At the front of a laser cutter's bed, two pallet tracks lie one above the other and end in one plane. This part carries both track ends from the bed beam and holds the pallets' end buffers. Take the lower running face, on the wheel line, as datum. The tracks have M8 threads in their ends on that line, at heights -21.8 and 78.2 mm. Buffers with M8 studs must stand at 28 and 128 mm. A steel plate on the beam offers a face 53.65 mm outboard, from 159 to 197 mm high. With both pallets in, the wheels press down with 1.1 kN in total. Each buffer stops half of a 430 kg pallet running at 235 mm/s, squeezing about 6 mm. On one side of the bed the upper pallet carries a steel tow dog, 36.8 to 43.2 mm outboard and up to 140 mm high; when the pallet just touches its buffers, the dog is 1.9 mm short of the tracks' end plane. Sparks and dust are present; 20 are needed a year.

One flat plate can reach every interface, so I cut it by laser from 9.53 mm S355 and drill it in a jig. A 38 mm wide strip runs up the wheel line, then steps outboard to a 38 mm high end that is welded to the beam's plate.

The wheel load bends that arm by 1.1 kN x 54 mm = 59 N m. At the weld the rounded corners leave about 32 mm of height, so the section modulus is 9.53 x 32²/6 = 1630 mm³, which gives 36 MPa.

The buffers load the plate the weak way. Half the pallet's energy is 6 J, so a 6 mm squeeze peaks at 2 kN. The lower buffer is midway between the two track screws, 100 mm apart, and makes about 50 N m. The upper buffer is the worse one: it stands 50 mm above the upper track screw, and the weld lies 54 mm to one side, so I count on no help from it. That makes about 100 N m. Across the screw's hole 28 mm of width remains, and the stress is near 235 MPa, two thirds of what S355 takes before it yields.

The buffer holes are threaded M8. The track holes are 10 mm, so the screws can take up small errors in track height. Corners are rounded to 4 mm.

The tow dog has to pass under the arm, so the arm's sloping lower edge starts at 128 mm on the strip's outboard edge. From 118 mm it would be at 139.1 mm where the dog reaches 140 mm, and the dog would strike it once the buffers are squeezed by more than 1.9 mm. From 128 mm it is at 143.9 mm there, and the dog passes about 3 mm clear.

The model, in FreeCAD:

```python
"""Track stop."""

import FreeCAD as App
import Part
from FreeCAD import Vector

PLATE = 6.35
HEAVY = 9.53
INCH = 25.4
CLEAR = {3: 3.4, 4: 4.5, 5: 5.5, 6: 6.6, 8: 9}
PROFILE, GRID = 80, 40
HALF, SLOT = PROFILE / 2, GRID / 2
SLOT_DEEP = 12.5
BEAM_Z = 1125
WHEEL_D = 56
BUFFER_STUD = 8
LOWER_TRACK, UPPER_TRACK = 927, 1027  # running faces
TRACK_LEVELS = (0, UPPER_TRACK - LOWER_TRACK)
TRACK_BAR = (3 / 8 * INCH, 9 / 16 * INCH)  # the wheels run on a steel bar that stands in the profile's slot
TRACK_DROP = TRACK_BAR[1] - SLOT_DEEP + SLOT  # from a running face to the axis of its profile
HANGER = (80, 38)


def prism(corners, height, r):
    points = [Vector(x, y, 0) for x, y in corners]
    solid = Part.Face(Part.makePolygon(points + points[:1])).extrude(Vector(0, 0, height))
    return solid.makeFillet(r, [e for e in solid.Edges if e.BoundBox.ZLength > height / 2])


def pierce(shape, d, points, t):
    """Holes through a plate that lies on z = 0."""
    return shape.cut([Part.makeCylinder(d / 2, t + 2, Vector(x, y, -1)) for x, y in points])


half, reach, level = HANGER[1] / 2, HALF + SLOT - PLATE, BEAM_Z - SLOT - LOWER_TRACK
p = prism([(-half, -GRID), (half, -GRID), (half, level - 50), (reach, level - half), (reach, level + half), (10, level + half), (-half, level - half)], HEAVY, r=4)  # the upper pallet's tow dog passes under the arm
p = pierce(p, CLEAR[8] + 1, [(0, z - TRACK_DROP) for z in TRACK_LEVELS], HEAVY)
p = pierce(p, BUFFER_STUD, [(0, z + WHEEL_D / 2) for z in TRACK_LEVELS], HEAVY)

result = p
Part.show(result)
```
